- Closes the top of the box that carries a drone's petrol engine, and holds the ignition unit ahead of that box, away from the radio.
- Datum: front face of the firewall, on the engine's centreline.
- The firewall is 9 mm thick. The outer faces of the box's sides are 49 mm each side of centre.
- The fuselage former behind isn't square to the engine: at roof height it meets the left side's outer face 40.4 mm behind the datum, and the right side's 36.9 mm behind.
- Ignition unit: 35 mm along, 64 mm across, 18 mm high, 115 g, held by a 20 mm strap.
- Petrol, oil, warmth and engine vibration; 4 g in flight.
- One per aircraft, 200 a year.

Roof and shelf are one piece of 3 mm plywood, so the ignition unit needs no bracket. The sheet is 98 mm wide, flush with the box's sides, and runs 46 mm past the firewall.

Its rear edge is cut on the slant, 3.4 mm longer at the left, and so closes against the former along its whole width. A square edge would leave a wedge-shaped gap for petrol.

The unit's middle sits 20 mm ahead of the firewall. Two slots of 3 × 22 mm, 38 mm apart, pass the strap just outside its 35 mm length. At 4 g it weighs 4.5 N, which bends the shelf with 0.09 N m. The 76 mm of wood beside a slot carries that at under 1 MPa. The part is laser-cut, then varnished against petrol except where it is glued.

The part in build123d (millimetres):

```python
"""Box roof. x runs forward along the crankshaft from the face of the propeller hub, which puts the firewall's front face at x = -170;
y runs to the left from the engine's centreline, and z up from the roof's underside, 40 above that line."""

from build123d import *

SIDES = (1, -1)  # left, right
PLY = 3
NOSE_X = 245
HUB_X = 452
THRUST_Z = 297
OFF_THRUST = 2
BOX_HALF = 45
BOX_HIGH = 40
BOX_T = 4
SHELF_X = -124
IGNITION_X = -150
PACK_W = 35
STRAP_W = 20


def slots(points, w, h, mode=Mode.SUBTRACT, rotation=0):
    with Locations(*points):
        Rectangle(w, h, rotation=rotation, mode=mode)


ENGINE = Pos(HUB_X, 0, THRUST_Z) * Rot(0, 0, -OFF_THRUST) * Rot(0, OFF_THRUST, 0)  # down and right thrust


def on_front_former(y, z):
    """How far along the crankshaft a line of the engine box meets the front former."""
    return (NOSE_X - (ENGINE * Pos(0, y, z)).position.X) / Plane(ENGINE).x_dir.X


def strap_slots(places):
    slots([(x + s * (PACK_W / 2 + 1.5), y) for x, y in places for s in SIDES], 3, STRAP_W + 2)


def box_lid(zs, front):
    half = BOX_HALF + BOX_T
    left, right = (max(on_front_former(s * half, z) for z in zs) for s in SIDES)
    Polygon((right, -half), (front, -half), (front, half), (left, half), align=None)


with BuildPart() as part:
    with BuildSketch():
        box_lid([BOX_HIGH], SHELF_X)
        strap_slots([(IGNITION_X, 0)])
    extrude(amount=PLY)

result = part.part
```
